By this part the owner sets the cutting height of a robotic mower, turning it 120 degrees through four marked positions with up to 1 N m. It sits in a round dish of the lid, 61 mm across, out in sun, rain and the garden hose. Heights count from the dish floor: a gland with a 16.9 mm bore, for an O-ring of 12 x 3 mm, ends 2.5 mm above it; the gear to be driven has a 12 mm socket from 5 to 14 mm below it, with one flat 4.5 mm from the axis, opposite the mark that is set, and with a 3 mm floor whose 4.7 mm hole takes a screw from the dry side underneath. The top may rise 25 mm, and 30,000 are wanted a year.

Water must not find a way past the seal, so knob and stem are one closed moulding. The screw that holds the gear enters the stem from below, on the dry side. ASA keeps its colour in the sun.

The stem is 12 mm and round where the O-ring runs, which squeezes the 3 mm cord by a little over a fifth. Its single flat drives the gear and lets it fit in one position only. A collar under the knob bears on the gland and keeps the O-ring in.

The rim is 60 mm across and clears the dish floor by 0.3 mm. A grip bar 51 mm long turns 1 N m into about 20 N at each end, easy for finger and thumb. A sunk arrow on the bar shows the setting. Knob and bar are hollow, with walls of about 2 mm, to avoid sink marks. A stem with nothing but a narrow screw hole defeats this in the middle of the bar: it leaves plastic about 5 mm thick, right up to the visible top and sides, which sinks there. So the screw hole ends 0.5 mm above the dish floor, and the stem is cored from above, 9 mm across, down to 3 mm above that floor. This leaves walls of 1.7 to 3 mm in the bar and 2.5 mm of closed plastic over the screw; a plug of soft polyethylene, pressed flush into the 9.3 mm mouth, keeps dirt out of the recess. Round the screw the stem stays about 4.5 mm thick, but there it is out of sight and shrinks evenly, so it stays round for the O-ring.

The part in CadQuery (millimetres):

```python
"""Dial. The floor of the dish lies at z = 183."""

import math
import cadquery as cq

LEAST_DRAFT = 0.52
BIG = (4.2, 3.3, 4.7, 9.4)
DIAL_D = 60
DIAL_SEAT = 183
DIAL_TOP = 203
DIAL_BAR, DIAL_CROWN = [(-25, 7.8, 7), (26, 7.6, 6.5)], 1.6
DIAL_KEY_Z = 169
JOURNAL_TOP = 178.6
DIAL_STEM = 12
DIAL_FLAT = 1.5
GLAND_D = 16.9
GLAND_TOP = 185.5


def whole(half):
    """A symmetric outline from its left half."""
    return [(x, -y, *r) for x, y, *r in half] + half[::-1]


def outline(corners):
    """A sketch through corners (x, y, radius)."""
    points = [c[:2] for c in corners]
    sketch = cq.Sketch().polygon(points + points[:1])
    for x, y, *radius in corners:
        if radius:
            sketch = sketch.reset().vertices(cq.selectors.NearestToPointSelector((x, y, 0))).fillet(radius[0])
    return sketch.reset()


def turned(points):
    """A round piece from its half section (r, z, radius)."""
    return cq.Workplane("XZ").placeSketch(outline(points)).revolve(360, (0, 0), (0, 1))


def drafted(sketch, start, end, angle=0):
    """The sketch drawn from one height up to another, narrowing by the draft."""
    return cq.Workplane("XY", origin=(0, 0, start)).placeSketch(sketch).extrude(end - start, taper=angle)


def dial_bar(grow=0.0):
    """The outline of the grip, grown by an even margin."""
    (x0, y0, r0), (x1, y1, r1) = DIAL_BAR
    lean = (y0 - y1) / (x1 - x0)
    return outline(whole([
        (x0 - grow, y0 + grow * (1 + lean), r0 + grow),
        (x1 + grow, y1 + grow * (1 - lean), r1 + grow),
    ]))


def dial_stem(top):
    """Round where the O-ring runs on it; the one flat at its end drives and clocks the gear."""
    r, lean = DIAL_STEM / 2, math.tan(math.radians(LEAST_DRAFT))
    stem = turned([(0, DIAL_KEY_Z), (r - 0.5, DIAL_KEY_Z), (r + lean, DIAL_KEY_Z + 1), (r + (top - DIAL_KEY_Z) * lean, top), (0, top)])
    flat = (
        cq.Workplane("XY", origin=(0, 0, DIAL_KEY_Z))
        .center(DIAL_FLAT - r - 3, 0)
        .rect(6, 16)
        .extrude(JOURNAL_TOP + 0.3 - DIAL_KEY_Z, taper=LEAST_DRAFT)
    )
    return stem.cut(flat)


def dial_crown(depth):
    """All that lies under the arched top of the grip, less a depth."""
    radius = DIAL_BAR[1][0] ** 2 / (2 * DIAL_CROWN)
    return cq.Workplane("XZ", origin=(0, 20, DIAL_TOP - radius)).circle(radius - depth).extrude(40)


def make_dial():
    """Points along +x. Stem and cap are one closed piece, so that its screw stays on the dry side of the O-ring."""
    r, plate = DIAL_D / 2, DIAL_SEAT + 3.4
    dial = turned([(0, DIAL_SEAT + 0.3), (r, DIAL_SEAT + 0.3), (r - 0.1, plate, 1.2), (14.3, plate + 4.6, 72), (0, plate + 4.6)])
    dial = dial.union(drafted(dial_bar(), plate, DIAL_TOP + 1, 3).intersect(dial_crown(0)))
    # Foot of the grip, then its top rim
    foot = cq.selectors.BoxSelector((-26, -8.5, plate + 0.6), (27, 8.5, plate + 5.6), boundingbox=True)
    dial = dial.edges(foot).fillet(1.5)
    dial = dial.faces(">Z").edges().fillet(1.4)
    # Sunk panel and pointer on the grip
    dial = dial.cut(drafted(dial_bar(-2.8), DIAL_TOP - 5, DIAL_TOP + 1).cut(dial_crown(0.3)))
    dial = dial.cut(drafted(outline([(16, -3), (21.5, 0), (16, 3)]), DIAL_TOP - 5, DIAL_TOP + 1).cut(dial_crown(0.6)))
    # Hollow underside, thrust collar that keeps the O-ring in, hollow of the grip and stem
    dial = dial.cut(turned([(0, DIAL_SEAT), (r - 1.9, DIAL_SEAT), (r - 2, DIAL_SEAT + 1.5), (14, plate + 2.4, 70), (0, plate + 2.4)]))
    collar = GLAND_D / 2 - 0.9
    dial = dial.union(turned([(collar, GLAND_TOP), (collar + 2.4, GLAND_TOP), (collar + 2.5, plate + 3), (collar - 0.1, plate + 3)]))
    dial = dial.cut(drafted(dial_bar(-2.2), DIAL_SEAT, DIAL_TOP, 2).intersect(dial_crown(2.5)))
    dial = dial.union(dial_stem(DIAL_TOP - 1.5))
    # Screw hole from below, and a recess from above that keeps the middle of the grip from sinking; a plug shuts it
    lean = math.tan(math.radians(LEAST_DRAFT))
    depth = DIAL_SEAT + 0.5 - DIAL_KEY_Z
    pilot = cq.Solid.makeCone(BIG[1] / 2 + depth * lean / 2, BIG[1] / 2 - depth * lean / 2, depth, cq.Vector(0, 0, DIAL_KEY_Z))
    height = DIAL_TOP - DIAL_SEAT - 3
    recess = cq.Solid.makeCone(9 / 2, 9 / 2 + height * lean, height, cq.Vector(0, 0, DIAL_SEAT + 3))
    return dial.cut(cq.Workplane(obj=pilot)).cut(cq.Workplane(obj=recess))


result = make_dial()
```
